- Closes the battery bay under a robotic mower and holds the battery up in its plug. The owner removes it with a screwdriver.
- Datum: the tub's flat underside, 45 mm above the ground, and the middle of the bay's opening, 238 x 58 mm with 5 mm corners.
- Eight bosses in the tub take 3.9 mm thread-forming screws: at x = ±128.7, y = 0, and at x = -85, 0 and 85, y = ±38.7.
- A foam gasket 5 mm wide and 3 mm thick runs round the opening, starting at its edge. It seals at 2.2 mm.
- The battery weighs 1.7 kg and ends 2 mm above the datum. Two foam pads, 40 x 30 x 5.5 mm at x = ±57.5, press it up. Allow 5 g.
- The underside ends 44 mm ahead of the middle. Cover and 3.2 mm screw heads must stay 35 mm above the ground.
- IP66; 20,000 a year.

A plate 3 mm thick, 267 x 87 mm, moulded in PC-ABS, which is tough when the mower grounds on a stone.

Two lips, 2.2 mm high, keep the gasket between them. The outer one bears on the tub and sets the squeeze at 0.8 / 3 = 27 %, however hard the owner turns the screws. Bosses of the same height stand round the screw holes, so the plate isn't bent there.

The plate's inner face lies 4.2 mm under the battery, which squeezes the pads by 24 %. At 5 g each pad carries 42 N. Across 77 mm between the screw rows, and over a strip 85 mm wide, that bends the plate at about 6 MPa. Two long ribs inside the opening run parallel to the screw rows: they stiffen the plate along its length, and take nothing off this stress.

With screw heads it reaches 8.4 mm below the tub, 36.6 mm above the ground. All features rise from one face, so the mould needs no slides.

CAD program (CadQuery, mm):

```python
"""Battery cover. Its origin lies on the plate's inner face, 2.2 mm below the datum, under the middle of the opening; z points up."""

import math
import cadquery as cq

WALL = 3
DRAFT = 1
CLEAR = 4.4
BOSS = 9
WELL_Z = 45
BAY_W = 236
BAY_L = 56
COVER_Z = 42.8
BAY_GASKET = (1.1, 6.1)
COVER_EDGE = 10.7
COVER_SCREWS = [(s * (BAY_W / 2 + COVER_EDGE), 0) for s in (1, -1)] + [(x, s * (BAY_L / 2 + COVER_EDGE)) for x in (-85, 0, 85) for s in (1, -1)]


def slope(degrees):
    return math.tan(math.radians(degrees))


def rounded(w, l, r):
    """A rectangle with round corners."""
    return cq.Sketch().rect(w, l).vertices().fillet(r)


def bay_band(inner, outer, h):
    outside, inside = (
        cq.Workplane("XY").placeSketch(rounded(BAY_W + 2 * k, BAY_L + 2 * k, 4 + k)).extrude(h)
        for k in (outer, inner)
    )
    return outside.cut(inside)


lips, (inner, outer) = WELL_Z - COVER_Z, BAY_GASKET
rib_h = lips + 1.5
rib_more = 2 * rib_h * slope(DRAFT)

plate = (
    cq.Workplane("XY")
    .placeSketch(rounded(BAY_W + 2 * COVER_EDGE + 10, BAY_L + 2 * COVER_EDGE + 10, 10))
    .extrude(-WALL, taper=DRAFT)
)
bosses = (
    cq.Workplane("XY")
    .pushPoints(COVER_SCREWS)
    .circle((BOSS - 0.5) / 2 + lips * slope(DRAFT))
    .extrude(lips, taper=DRAFT)
)
holes = (
    cq.Workplane("XY", origin=(0, 0, -WALL))
    .pushPoints(COVER_SCREWS)
    .circle(CLEAR / 2)
    .extrude(WALL + lips)
)
ribs = (
    cq.Workplane("XY")
    .pushPoints([(0, -24), (0, 24)])
    .rect(BAY_W - 10 + rib_more, 1.8 + rib_more)
    .extrude(rib_h, taper=DRAFT)
)

result = (
    plate
    .union(bay_band(inner - 2, inner - 0.4, lips))
    .union(bay_band(outer + 0.3, outer + 2, lips))  # the gasket lies between them
    .union(bosses)
    .cut(holes)
    .union(ribs)
)
```
